The cargo compartment of a delivery robot needs a washable lining, open at the front and top. It carries 10 kg, takes a box 200 wide, 230 deep and 200 high, and keeps in half a litre of spilled drink.

Origin on the robot's axis at the deck's surface; y rearward, z up, mm. The deck has M4 threads at (±90, ±95). A ceiling panel lies at z 246.5. Frame posts stand beside it, with their inner faces at x ±141 and behind it at y 143.

A curved door turns round it about the axis. The door's inner face has a radius of 182 at the deck, 184.5 at z 72 and 193 at z 187. Its guides, 6 high, lie on the deck outside radius 172.5, from 48° each side of the front. We build 2,000 robots a year.

A washable box with round corners, 2,000 times a year, is a moulding: ABS with 3 mm walls, drawn straight up. At 246 mm deep it needs generous draft. With 2.5 degrees each wall leans out by 10.7 mm, from x 127 at the floor to 137.7 at the top, and still clears the posts by 3 mm.

The front is an arc about the door's axis, radius 178 mm at the floor, so the lining uses the room up to the door's sweep and keeps at least 3 mm of air. Inside, the floor is 248 mm wide and 299 mm deep on the centreline.

The mouth runs up to the rim and widens from 234 mm, so it needs no slide in the mould. Short returns of wall beside it stiffen the open edge. Its sill stands 8 mm above the floor inside and holds 69,600 mm² × 8 = 0.56 litre on the level, but much less when tilted forward. The four floor screws must seal under their heads, which needs a test.

CAD program (FreeCAD, mm):

```python
"""Liner."""

import FreeCAD as App
import Part
from FreeCAD import Vector
from math import atan2, cos, radians, sin, sqrt, tan

WALL = 3
SEAM = 0.3
UPRIGHT_L = 249
LINER_HALF = 127
LINER_R = 178
LINER_DRAFT = 2.5
LINER_LIP = 11
ROOF_T = 2.5
CLEAR = {3: 3.4, 4: 4.5, 5: 5.5, 6: 6.6}  # clearance holes; a hole of the nominal size is tapped


def corners(x, y, at=(0, 0)):
    return [(at[0] + i * x, at[1] + j * y) for j in (-1, 1) for i in (-1, 1)]


def slope(angle):
    return tan(radians(angle))


LINER_HOLES = corners(90, 95)


def rounds(d, low, high, at=((0, 0),)):
    """Round bosses or holes, d across."""
    return [Part.makeCylinder(d / 2, high - low, Vector(x, y, low)) for x, y in at]


LINER_H = UPRIGHT_L - ROOF_T - SEAM


def compartment_outline(grown, front_r, z):
    """Three flat walls and a round front."""
    half = LINER_HALF + grown
    back_fillet = 40 + grown
    front_fillet = 8 + grown

    # centres of the corner arcs
    back = half - back_fillet
    front_x = half - front_fillet
    front_y = -sqrt((front_r - front_fillet) ** 2 - front_x ** 2)

    # where the front corners run into the round front
    angle = atan2(front_y, front_x)
    end_x, end_y = front_r * cos(angle), front_r * sin(angle)

    back_mid = back + back_fillet * sqrt(0.5)
    mid_x = front_x + front_fillet * cos(angle / 2)
    mid_y = front_y + front_fillet * sin(angle / 2)

    def line(a, b):
        return Part.LineSegment(Vector(*a, z), Vector(*b, z)).toShape()

    def arc(a, b, c):
        return Part.Arc(Vector(*a, z), Vector(*b, z), Vector(*c, z)).toShape()

    return Part.Wire([
        line((half, front_y), (half, back)),
        arc((half, back), (back_mid, back_mid), (back, half)),
        line((back, half), (-back, half)),
        arc((-back, half), (-back_mid, back_mid), (-half, back)),
        line((-half, back), (-half, front_y)),
        arc((-half, front_y), (-mid_x, mid_y), (-end_x, end_y)),
        arc((-end_x, end_y), (0, -front_r), (end_x, end_y)),
        arc((end_x, end_y), (mid_x, mid_y), (half, front_y)),
    ])


def liner_form(share):
    outlines = []
    for z in (share * WALL, LINER_H + 5 * share):
        grown = z * slope(LINER_DRAFT) - share * WALL
        outlines.append(compartment_outline(grown, LINER_R + grown, z))
    return Part.makeLoft(outlines, True, True)


def liner_mouth():
    points = [(-117, LINER_LIP), (117, LINER_LIP), (125, LINER_H + 5), (-125, LINER_H + 5)]
    outline = Part.makePolygon([Vector(x, -100, z) for x, z in points + points[:1]])
    mouth = Part.Face(outline).extrude(Vector(0, -100, 0))
    lower = [
        e for e in mouth.Edges
        if abs(e.CenterOfMass.z - LINER_LIP) < 0.01 and abs(abs(e.CenterOfMass.x) - 117) < 0.01
    ]
    return mouth.makeFillet(8, lower)


part = liner_form(0)
part = part.cut(liner_form(1))
part = part.cut(liner_mouth())
for hole in rounds(CLEAR[4], 0, WALL, LINER_HOLES):
    part = part.cut(hole)

result = part
Part.show(result)
```
